This is the only key on a household robot's cover. It passes a finger's push to a small switch on a board below.

Take the switch plunger's axis as origin, with Z = 0 at the top of the released plunger and X toward the robot's end.
- Plunger: 3.5 mm diameter, free for 3.5 mm above the switch body; travel 0.3 mm, 3.5 N to operate.
- Opening in the cover: a triangle with corner centres at (-4, -7.5), (7.5, 0) and (-4, 7.5) and corners of 4.3 mm radius, narrowing upward at 0.6°.
- The collar round the opening ends at Z 0.9.
- The cover's skin there is a sphere of 305 mm radius centred at (-82.5, 0, -285.9).
- A push may reach 10 N.
- The key must be easy to feel, must not fall out or rattle in a parcel, and goes in from below before the board is screwed on.
- 50,000 a year.

Moulded ABS suits a small shaped key with a thin shell. Its outline is the triangle with 4 mm corner radii, which leaves about 0.3 mm all round, and it tapers at the same 0.6° as the opening. The top follows the cover's sphere 0.8 mm proud and has a bevelled edge, so a finger finds it.

A flange 1.2 mm thick reaches 1.5 mm beyond the outline and can't pass the opening. Its top lies 0.5 mm below the collar, so the key rests on the switch and doesn't jam against the cover.

A 5.3 mm stem reaches 2.7 mm down over the plunger and ends 0.8 mm above the switch body, more than the 0.3 mm travel. A 1.2 mm slit splits it into two jaws, 0.2 mm tight on the plunger, which stop the rattle. The push goes straight on to the plunger's top.

The key is hollow, with walls of 1.5 mm and a roof of 1.6 mm.

The part in build123d (millimetres):

```python
"""Button, in the robot's axes: the brief's origin, the top of the released plunger, lies here at (82.5, 0, 60.9)."""

from math import radians, tan
from build123d import *

TOP_Z = 80
ARCH_R = 305
DRAFT = 1
STEEP = 0.6
KEY_CORNERS, KEY_R, KEY_PROUD, KEY_BEVEL = [(78.5, -7.5), (90, 0), (78.5, 7.5)], 4, 0.8, (1.3, 0.6)
KEY_X = 82.5
KEY_FLANGE_Z = 61.3
KEY_GRIP = 0.2
BOARD_T = 1.6
KEY_BOARD_Z = 52.3
PLUNGER_D = 3.5
PLUNGER_Z = (1.7, 7)
STEM_D = 5.3
CUT = Mode.SUBTRACT


def turned(points, mode=Mode.ADD):
    """An outline of (r, z) revolved about Z, at each of the current locations."""
    with BuildPart() as feature:
        with BuildSketch(Plane.XZ):
            Polygon(*points, align=None)
        revolve(axis=Axis.Z)
    add(feature.part, mode=mode)


def post(d, root, tip, mode=Mode.ADD, draft=DRAFT):
    """A boss or cored hole, d across at its tip and wider toward its root."""
    turned([(0, root), (d / 2 + abs(tip - root) * tan(radians(draft)), root), (d / 2, tip), (0, tip)], mode)


def drafted(face, root, tip, mode=Mode.ADD, draft=DRAFT):
    """A flat outline drawn from the height root to the height tip; it narrows on the way."""
    with BuildPart() as feature:
        extrude(Pos(Z=root) * (face if face.normal_at().Z > 0 else -face), amount=abs(tip - root), taper=draft)
        if tip < root:
            mirror(about=Plane.XY.offset(root), mode=Mode.REPLACE)
    add(feature.part, mode=mode)


def oblong(x, y, length, width, r=0):
    with BuildSketch() as s, Locations((x, y)):
        RectangleRounded(length, width, r) if r else Rectangle(length, width)
    return s.face()


def flatted(d, flats):
    with BuildSketch() as s:
        Circle(d / 2)
        Rectangle(2 * d, flats, mode=Mode.INTERSECT)
    return s.face()


def key_plan(grow):
    with BuildSketch() as s:
        Polygon(*KEY_CORNERS, align=None)
        offset(amount=KEY_R + grow)
    return s.face()


def crown(proud):
    """What lies under the sphere of the cover's skin, raised by proud."""
    return Solid.make_sphere(ARCH_R + proud, Plane((0, 0, TOP_Z - ARCH_R), x_dir=(0, 0, -1), z_dir=(0, 1, 0)))


plunger_z = KEY_BOARD_Z + BOARD_T + PLUNGER_Z[1]
flange_z, stem_z = KEY_FLANGE_Z - 1.2, plunger_z - 2.7
with BuildPart() as hollow:
    drafted(key_plan(-1.5), flange_z, TOP_Z)
    add(crown(KEY_PROUD - 1.6), mode=Mode.INTERSECT)
    with Locations((KEY_X, 0)):
        post(STEM_D, TOP_Z - 8, stem_z, CUT)  # stem
with BuildPart() as p:
    drafted(key_plan(0), KEY_FLANGE_Z, TOP_Z, draft=STEEP)
    add(crown(KEY_PROUD), mode=Mode.INTERSECT)
    top = p.faces().filter_by(GeomType.SPHERE)[0]
    chamfer(top.edges(), *KEY_BEVEL, reference=top)
    drafted(key_plan(1.5), flange_z, KEY_FLANGE_Z, draft=0)  # flange that keeps it in the cover
    add(hollow.part, mode=CUT)
    with Locations((KEY_X, 0)):  # the stem is slit into two jaws that grip the switch's plunger
        post(STEM_D, flange_z, stem_z)
        drafted(flatted(PLUNGER_D + 0.1, PLUNGER_D - KEY_GRIP), stem_z, plunger_z, CUT, 0)
        post(PLUNGER_D - KEY_GRIP, stem_z, stem_z + 0.4, CUT, 40)
        post(2.3, plunger_z, plunger_z + 6.7, CUT)
        drafted(oblong(0, 0, STEM_D + 1, 1.2), stem_z, stem_z + 7, CUT, STEEP)

result = p.part
```
